- Covers the valve bank and junction box on a rock breaker's base, above and behind. Heights count from the deck, distances rearward from the swing axis.
- The valve bank is 490 high and stands from 640 to 800. Its hoses leave forward and upward, so the front stays open.
- The junction box reaches back to 1630 and is 93 high.
- Supply hoses leave to the rear, up to 160 high.
- Two side sheets close the ends; their inner faces are 675 apart, and this part fits between them.
- The deck's rim is at 1755.
- Dripping water and falling stones.
- Two people lift off the whole hood; this part may weigh 20 kg.
- 60 a year.

Water decides the layout: top and back are one folded sheet, with no seam above the valves.

The sheet is 2.5 mm S235. Its blank is about 1266 × 675, which weighs 1.266 × 0.675 × 2.5 × 7.85 = 17 kg. At 3 mm it would pass the 20 kg allowed.

- The top's inner face is 517.5 high, 27 over the valve bank, and begins at 650. The bank's foremost 10 stay outside, where its hoses leave.
- The back's outer face is at 1650, clear of the junction box and inside the rim.
- The back ends 190 above the deck, so the supply hoses pass under it.
- Between top and back lies a 45° slope. Stones roll off it, and its two folds stiffen the sheet across its width.

Both folds have an inner radius of 40. The section is constant, so laser and press brake make it without special tooling: an ordinary punch bends each fold in small steps, since a single stroke would leave a far smaller radius. The two free edges are broken by 0.4 before painting, for the hands that lift it; the model leaves this out.

The model, in build123d:

```python
"""Hood roof. X runs to the rear from the swing axis, Y up from the deck, and Z across from one side sheet's inner face."""

from collections import namedtuple
from math import asin, atan2, cos, degrees, hypot, radians, sin, tan
from build123d import *

Around = namedtuple("Around", "x y r")
ORIGIN = (0, 0)
HOOD_HALF, HOOD_T, HOOD_BEND = 340, 2.5, 40  # the whole hood weighs 36 kg, for two to lift
HOOD_PEAK = 650
HOOD_REAR = 1650
HOOD_H = 520
HOOD_CHAMFER = 100
HOOD_GAP = 190


def polar(r, angle, about=ORIGIN):
    return about[0] + r * cos(radians(angle)), about[1] + r * sin(radians(angle))


def heading(a, b):
    return degrees(atan2(b[1] - a[1], b[0] - a[0]))


def apart(a, b):
    return hypot(b[0] - a[0], b[1] - a[1])


def outline(nodes):
    """The sketch inside a row of corners and wrapped ends."""
    if sum(a[0] * b[1] - b[0] * a[1] for a, b in zip(nodes, nodes[1:] + nodes[:1])) < 0:
        nodes = nodes[::-1]
    wraps = [n.r if isinstance(n, Around) else 0 for n in nodes]
    ways = [heading(a, b) - degrees(asin((rb - ra) / apart(a, b))) for a, b, ra, rb in zip(nodes, nodes[1:] + nodes[:1], wraps, wraps[1:] + wraps[:1])]
    bends = []
    for node, wrap, arrive, leave in zip(nodes, wraps, ways[-1:] + ways, ways):
        turn = (leave - arrive) % 360 if wrap else (leave - arrive + 180) % 360 - 180
        r, side = node[2] if len(node) > 2 else 0, 90 if turn > 0 else -90
        centre = node[:2] if wrap else polar(r / cos(radians(turn / 2)), arrive + turn / 2 + side, node)
        bends.append([polar(r, arrive + f * turn - side, centre) for f in (0, 0.5, 1)])
    with BuildSketch() as sketch:
        with BuildLine():
            for bend, following in zip(bends, bends[1:] + bends[:1]):
                if apart(bend[0], bend[2]) > 0.01:
                    ThreePointArc(*bend)
                Line(bend[2], following[0])
        make_face()
    return sketch.sketch


def folds(line, radius):
    """The straights of a folded plate's inner face and the angles between them; it folds to the left."""
    ways = [heading(a, b) for a, b in zip(line, line[1:])]
    angles = [(b - a) % 360 for a, b in zip(ways, ways[1:])]
    lost = [0, *(radius * tan(radians(a / 2)) for a in angles), 0]
    return [apart(a, b) - p - q for a, b, p, q in zip(line, line[1:], lost, lost[1:])], angles


def folded(line, radius, t):
    """The section of a plate of thickness t that is folded around a line of corners."""
    ways = [heading(a, b) for a, b in zip(line, line[1:])]
    turns = [0, *folds(line, radius)[1], 0]
    outer = [polar(t / cos(radians(turn / 2)), way + turn / 2 - 90, p) for p, way, turn in zip(line, ways[:1] + ways, turns)]
    return outline([outer[0], *((*p, radius + t) for p in outer[1:-1]), outer[-1], line[-1], *((*p, radius) for p in line[-2:0:-1]), line[0]])


HOOD_ROOF = [(HOOD_REAR - HOOD_T, HOOD_GAP), (HOOD_REAR - HOOD_T, HOOD_H - HOOD_CHAMFER), (HOOD_REAR - HOOD_CHAMFER, HOOD_H - HOOD_T), (HOOD_PEAK, HOOD_H - HOOD_T)]

with BuildPart() as part:
    extrude(folded(HOOD_ROOF, HOOD_BEND, HOOD_T), 2 * (HOOD_HALF - HOOD_T))

result = part.part
```
